We need 6,000 a year of the panel that closes the rear of a small bedside drawer. It fits between two side walls 344 mm apart, 15 mm thick and 100 mm high. Each wall has two 4 mm countersunk holes, 28 and 72 mm above its lower edge and 7.5 mm from its rear end, for 3.5 × 40 mm wood screws. A 3 mm drawer bottom runs between the walls and 5.5 mm into a groove in each, centred 11.5 mm above the same edge, and must be held 5.5 mm deep along its rear. The drawer holds 5 kg, of which this panel takes about a quarter through the bottom, and loose contents knock against it when the drawer is shut. The buyer fits it last of the box's panels, with a screwdriver. Its front face and top edge are seen when the drawer is open.

The wall holes lie 7.5 mm from the rear end, so a 15 mm board puts the screws on its middle and finishes flush with the walls. I use faced MDF, 344 × 99 mm, with a 1 mm strip on top to reach the walls' 100 mm.

Screws into the edge of MDF split it unless they have pilots. The 40 mm screws pass 15 mm of wall and enter 25, so the pilots are 2.5 mm wide and 27 deep. That leaves a little over 6 mm of board on each side of the hole. Two screws at each end, 44 mm apart, keep the panel from turning when something hits it.

The groove is 3.4 wide and 6 deep, which gives the bottom sheet 0.5 mm of room at its edge. It runs from end to end, since the sheet goes on into the walls, and is a straight pass for the cutter. When the panel goes on, it traps the sheet, and no other fixing is needed. About 12 N rests on the 9.8 mm of board below the groove.

The model, in CadQuery:

```python
"""Drawer back."""

import cadquery as cq

WIDTH = 430
BOARD, BAND = 15, 1
INNER = WIDTH - 2 * BOARD
GROOVE_W = 3.4
GROOVE_D = 6
SLIDE_SPACE = 13
BOX_W = INNER - 2 * SLIDE_SPACE
BOX_H = 100
BOX_INNER = BOX_W - 2 * BOARD
BOX_GROOVE_Z = 11.5
BOX_SCREW_ZS = (28, 72)
SCREW_PILOT = 2.5
BOX_PILOT_L = 27
HANDS = (1, -1)


def edge_planes(length, ys, hands=HANDS):
    """Mouths of holes in a panel's end edges, facing out."""
    return [
        cq.Plane(origin=(hand * length / 2, y, -BOARD / 2), xDir=(0, 1, 0), normal=(hand, 0, 0))
        for hand in hands
        for y in ys
    ]


def bore(body, places, d, depth):
    for place in places:
        body = body.cut(cq.Workplane(place).circle(d / 2).extrude(-depth))
    return body


back = (
    cq.Workplane("XY")
    .center(0, (BOX_H - BAND) / 2)
    .rect(BOX_INNER, BOX_H - BAND)
    .extrude(-BOARD)
)
groove = (
    cq.Workplane("XY")
    .center(0, BOX_GROOVE_Z)
    .rect(BOX_INNER, GROOVE_W)
    .extrude(-GROOVE_D)
)
back = back.cut(groove)
back = bore(back, edge_planes(BOX_INNER, BOX_SCREW_ZS), SCREW_PILOT, BOX_PILOT_L)

result = back
```
